A rail cart carries each pair of wheels inside a box girder. This piece closes the box from below, between the wheels.

Requirements, from the girder's middle:
- It fits between two upright webs, 190 mm apart, and lies flush with their lower edges. The girder is 460 mm deep, with a 20 mm plate closing its top.
- Cross walls 10 mm thick stand on it, the outermost centred at ±415 mm.
- Wheels of 494 mm over the flange have their axles at ±690 mm, and must drop straight down for service.
- Worst bending: 51 kN·m at the middle.
- It is welded and painted with the frame; people reach under it.
- 120 a year.

The neighbours leave little choice of length. The outer cross walls end at 420 mm from the middle, and a dropping wheel comes in to 690 − 247 = 443 mm. I make the plate 850 mm long, so it carries both walls and leaves 18 mm beside each wheel.

It is a plain rectangle of S355, laser-cut 190 mm wide and 20 thick. As the lower half of a couple with the top plate, 440 mm away, it takes 51 kN·m / 0.44 m = 116 kN. Over 3800 mm² that is about 30 MPa, so strength doesn't ask for this thickness; it matches the top plate.

The two short edges of the lower face are ground off by 0.5 mm, for the hands that reach under the cart.

On the two long edges that would not be enough, for they meet the webs and must be welded. The plate closes the box, so the seams can only be reached from below, and there it lies flush and leaves no corner for a fillet. So these two edges have a bevel of 6 mm at 45°, which the weld fills flush. Each seam then brings in half of the 116 kN over 425 mm, or 136 N/mm: about 34 MPa in a throat of 4 mm.

The part in build123d (millimetres):

```python
"""Bottom chord."""

from build123d import *

GIRDER_W, WEB_T, CHORD_T = 220, 15, 20
GIRDER_IN = GIRDER_W - 2 * WEB_T
BOTTOM_CHORD_L = 850
EDGE_BREAK = 0.5  # on the cut edges that a hand meets, before the paint; small pieces are tumbled instead
WELD_BEVEL = 6  # on the long edges, which are welded to the webs from below


def face_of(builder, side):
    """A plate's face at +z (1) or at -z (-1)."""
    return builder.faces().sort_by(Axis.Z)[-1 if side > 0 else 0]


def cut_edges(builder, side):
    """The outline and the openings in that face, without its round holes."""
    return ShapeList(edge for wire in face_of(builder, side).wires() if len(wire.edges()) > 1 for edge in wire.edges())


def strip(length, width, t, align=(Align.CENTER, Align.CENTER)):
    with BuildPart() as plate:
        with BuildSketch():
            Rectangle(length, width, align=align)
        extrude(amount=t)
    return plate.part


with BuildPart() as chord:
    add(strip(GIRDER_IN, BOTTOM_CHORD_L, CHORD_T))
    chamfer(cut_edges(chord, -1).filter_by(Axis.Y), WELD_BEVEL)
    chamfer(cut_edges(chord, -1).filter_by(Axis.X), EDGE_BREAK)

result = chord.part
```
